On a survey boat the front arch may roll under the deck until a rubber buffer stops it. This bracket carries the buffer behind the arch's beam, one on each side, so 100 a year are needed. The beam is an aluminium box section 80 mm wide with a flat underside. From its aft lower edge, the buffer's axis lies 92 mm aft, and its base must lie level with the beam's underside. The buffer is 40 mm across, faces up and takes an M8 screw from below. When the crew lifts one bow it pushes down with 1.6 kN. Spray and rain must not collect inside; below the beam there is free space.

A cantilever under a beam can be a plain length of tube if its top face is also the seat. I use 30 × 50 × 2 mm box section in 6063-T6, upright, welded against the beam's underside. Beam and buffer then share one plane without any machining.

The load gives 1,600 × 92 = 147 N m at the beam's edge. The section modulus is 4,060 mm³, so the stress is 36 MPa, against about 65 MPa of yield beside a weld.

The front end is sawn at 45°. Its long top edge overlaps the beam by 75 mm for the weld, and the unused lower corner goes. The aft end stops flush with the buffer. Being narrower than the buffer, the tube takes the push on both side walls.

A 9 mm hole in the top passes the screw, and a 14 mm hole below it admits the head and key. Both ends stay open to drain.

The model, in CadQuery:

```python
"""Roll horn. x runs aft from the boat's bows, z up from the middle of the tube's height; the beam's aft lower edge lies at x = 758, z = 25."""

import cadquery as cq

CLEAR = {3: 3.4, 4: 4.5, 5: 5.5, 6: 6.6, 8: 9, 12: 12.5}  # ISO 273, but closer for M12

PIVOT_Z = 435
ARM_X = 1160
BEAM_H = 40
ARM_RISE = 4
ARM_STUD = 446
ARM = cq.Location((ARM_X, 0, PIVOT_Z), (0, 1, 0), ARM_RISE)
ACCESS_D = 14
BUFFER_D = 40
BALL_W = 20
FOOT_COLLAR = 14
FOOT_BALL = ARM * cq.Location((-ARM_STUD, 0, BEAM_H / 2 + FOOT_COLLAR + BALL_W / 2))
FRONT_X = FOOT_BALL.toTuple()[0][0]
DECK_X0 = 835
FRAME_W = 30
FRAME_H = 50
FRAME_WALL = 2
FRONT_RAIL_X = DECK_X0 + FRAME_W / 2

x0 = FRONT_X - 10
x1 = FRONT_RAIL_X + BUFFER_D / 2

# A length of box section along x
tube = (
    cq.Workplane("YZ", origin=(x0 - FRAME_W, 0, 0))
    .rect(FRAME_W, FRAME_H)
    .extrude(x1 - x0 + FRAME_W)
    .edges("|X")
    .fillet(FRAME_WALL)
)
bore = (
    cq.Workplane("YZ", origin=(x0 - 2 * FRAME_W, 0, 0))
    .rect(FRAME_W - 2 * FRAME_WALL, FRAME_H - 2 * FRAME_WALL)
    .extrude(x1 - x0 + 4 * FRAME_W)
)

# 45 degree bevel (in side view) at the forward end
bevel = (
    cq.Workplane("XZ")
    .polyline([(x0 - FRAME_H, FRAME_H), (x0 + FRAME_H, -FRAME_H), (x0 - FRAME_H, -FRAME_H)])
    .close()
    .extrude(FRAME_W, both=True)
)

# Bolt hole in the upper wall, access hole in the lower one
bolt_hole = (
    cq.Workplane("XY", origin=(FRONT_RAIL_X, 0, FRAME_H / 2))
    .circle(CLEAR[8] / 2)
    .extrude(-4)
)
access_hole = (
    cq.Workplane("XY", origin=(FRONT_RAIL_X, 0, -FRAME_H / 2))
    .circle(ACCESS_D / 2)
    .extrude(4)
)

result = tube.cut(bore).cut(bevel).cut(bolt_hole).cut(access_hole)
```
